In a robot's wrist this sleeve does two jobs: it is the pivot on one side of the bend joint, and it carries the 12 mm drive shaft that runs along the same axis. From the wrist body's side face, outward positive: the body has a 66 mm bore and six M4 threads on a 77 mm circle. The pivot bearing, 50 × 65 × 7 mm, sits at 14 to 21 mm with its inner ring tight on the sleeve. The shaft's two bearings, 12 × 28 × 8 mm, start at −4 and 30.5 mm. They are pressed on the shaft, and their outer rings must slide. A mitre gear on the shaft's inner end thrusts it outward. Everything goes in through a 90 mm hole in the forearm. The pivot carries up to 1.5 kN. We need 200 a year.

All the diameters must run true to one axis, so a single turned sleeve in C45 beats an assembly. It is made in two chuckings, drilled and left bright.

A spigot 4 mm long, 0.03 mm under 66 mm, centres it in the wrist body. The flange is 86 mm across, so it passes the 90 mm hole, and 5 mm thick. The pivot bearing presses on a 50.01 mm journal against a 54 mm shoulder. At 1.5 kN the stress is only a few MPa, so the bearings set the sizes.

Inside, both seats are 28.015 mm, which lets the outer rings slide. A 25 mm bore between them leaves a shoulder for each. The first ring seats on its shoulder and the second stands 0.1 mm off, so that small errors in length don't load the bearings. A shaft that grows with heat only widens this gap. The 44 mm nose carries the outer bearing 34.5 mm from the inner one, close to the shaft's driven end.

CAD program (build123d, mm):

```python
"""Bevel cartridge."""

import math
from collections import namedtuple
from build123d import *

DOWN = (Align.CENTER, Align.CENTER, Align.MAX)
CUT = Mode.SUBTRACT
WAYS = {"+X": (1, 0, 0), "-X": (-1, 0, 0), "+Y": (0, 1, 0), "-Y": (0, -1, 0), "+Z": (0, 0, 1), "-Z": (0, 0, -1)}


def facing(origin, normal, x="+X"):
    """A frame on a face: its z is the face's normal."""
    return Plane(origin, x_dir=WAYS.get(x, x), z_dir=WAYS.get(normal, normal)).location


def polar(radius, angle):
    return radius * math.cos(math.radians(angle)), radius * math.sin(math.radians(angle))


def ring(circle, count, start=0):
    return tuple(polar(circle / 2, start + 360 * k / count) for k in range(count))


FLOOR = Location()  # the sleeve's own frame: z is its axis, outward from the wrist body's side face
LEAD_IN = 0.5
SLIP = 0.03
LIGHT_PRESS = 0.01
FLOAT_FIT = 0.015
CLEARANCE = {3: 3.4, 4: 4.5, 5: 5.5, 6: 6.6, 8: 9, 10: 11}
WASHER = {4: (4.3, 8, 0.5), 5: (5.3, 10, 1), 6: (6.4, 17, 3), 8: (8.4, 16, 1.6)}  # 300 HV, on slots and where screws bear on cast aluminium or laminate: bore, outside, thick
Bolts = namedtuple("Bolts", "seat spots m grip length kind washer", defaults=["Screw", 0])  # seat: the tapped face; washer: its thickness
Bore = namedtuple("Bore", "seat steps lead", defaults=[0])  # steps: (diameter, depth) from the face inward; lead: the step with the lead-in
Reducer = namedtuple("Reducer", "flange thick circle m body depth high out out_circle out_count out_m shaft bore hub hub_circle hub_m hub_depth")
BEND_UNIT = Reducer(115, 9, 102, 4, 90, 27.5, 21, 76, 57, 12, 4, 35, 29, 42, 35.5, 3, 33.5)
PILOT_DEPTH = 2


def output_bolts(seat, unit, grip, length):
    return Bolts(seat * Pos(0, 0, unit.high), ring(unit.out_circle, unit.out_count, 180 / unit.out_count), unit.out_m, grip, length)


def washered(bolts):
    return bolts._replace(washer=WASHER[bolts.m][2])


WRIST_HALF = 42
BEND_SEAT = facing((0, PILOT_DEPTH - WRIST_HALF - BEND_UNIT.high, 0), "+Y")
BEND_OUT_BOLTS = washered(output_bolts(BEND_SEAT, BEND_UNIT, 9, 16))
CARTRIDGE = facing((0, WRIST_HALF, 0), "+Y")
CARTRIDGE_BORE = Bore(CARTRIDGE, ((66, 2 * WRIST_HALF - PILOT_DEPTH - BEND_OUT_BOLTS.grip),))
CARTRIDGE_BOLTS = Bolts(CARTRIDGE, ring(77, 6, 30), 4, 5, 12)
CHEEK_BEARING = (50, 65, 7)
SHAFT_BEARING = (12, 28, 8)
CHEEK_BEARING_Y, SHAFT_BEARINGS_Y = 56, (38, 72.5)


def spin(points, seat=FLOOR, mode=Mode.ADD):
    """Revolves a half section (radius, z) about the seat's z."""
    revolve(seat * Face(Wire.make_polygon([(r, 0, z) for r, z in points])), Axis(seat), mode=mode)


def holes(seat, spots, d, depth, above=0):
    with Locations(*[seat * Pos(x, y, above) for x, y in spots]):
        Cylinder(d / 2, depth + above, align=DOWN, mode=CUT)


def head_seat(bolts):
    return WASHER[bolts.m][1] + 1 if bolts.washer else {3: 6, 4: 7.5, 5: 10, 6: 11, 8: 15, 10: 18}[bolts.m]


def cleared(bolts, sunk=0, through=None):
    """Clearance holes, with seats for the heads sunk so deep."""
    under_head = bolts.seat * Pos(0, 0, bolts.grip)
    holes(under_head, bolts.spots, CLEARANCE[bolts.m], (through or bolts.grip) + 0.5, 0.5)
    if sunk:
        holes(under_head, bolts.spots, head_seat(bolts), 0, sunk)


Turned = namedtuple("Turned", "outside inside")  # (radius, z) points, both rising in z


def stepped(z, *steps, way=1):
    """A profile of (diameter, end) steps from z, with every outer corner chamfered; way -1 is a bore."""
    points = []
    for k, (d, end) in enumerate(steps):
        lead = [min(LEAD_IN, way * (d - steps[n][0]) / 2) if 0 <= n < len(steps) else LEAD_IN for n in (k - 1, k + 1)]
        points += [(d / 2 - way * lead[0], z), (d / 2, z + lead[0])] if lead[0] > 0.1 and d else [(d / 2, z)]
        points += [(d / 2, end - lead[1]), (d / 2 - way * lead[1], end)] if lead[1] > 0.1 and d else [(d / 2, end)]
        z = end
    return list(dict.fromkeys(points))


def turned(z, outside, inside=None):
    return Turned(stepped(z, *outside), stepped(z, *(inside or [(0, outside[-1][1])]), way=-1))


def blank(shape):
    spin(shape.outside + shape.inside[::-1])


BEARINGS_Z = [y - WRIST_HALF for y in SHAFT_BEARINGS_Y]
JOURNAL_Z = CHEEK_BEARING_Y - WRIST_HALF
SHAFT_FLOAT = 0.1  # the cross shaft's outer rings slide: the mitre gear's thrust seats the first, and the second stands this far off its shoulder
BEVEL_CARTRIDGE = turned(
    BEARINGS_Z[0],
    [(CARTRIDGE_BORE.steps[0][0] - SLIP, 0), (86, CARTRIDGE_BOLTS.grip), (54, JOURNAL_Z), (CHEEK_BEARING[0] + LIGHT_PRESS, JOURNAL_Z + CHEEK_BEARING[2]), (44, BEARINGS_Z[1] + SHAFT_BEARING[2])],
    [(SHAFT_BEARING[1] + FLOAT_FIT, BEARINGS_Z[0] + SHAFT_BEARING[2]), (25, BEARINGS_Z[1] - SHAFT_FLOAT), (SHAFT_BEARING[1] + FLOAT_FIT, BEARINGS_Z[1] + SHAFT_BEARING[2])],
)
shape = BEVEL_CARTRIDGE
bolts = CARTRIDGE_BOLTS
sunk = 0

with BuildPart() as part:
    blank(shape)
    if bolts:
        cleared(bolts._replace(seat=FLOOR), sunk)

result = part.part
```
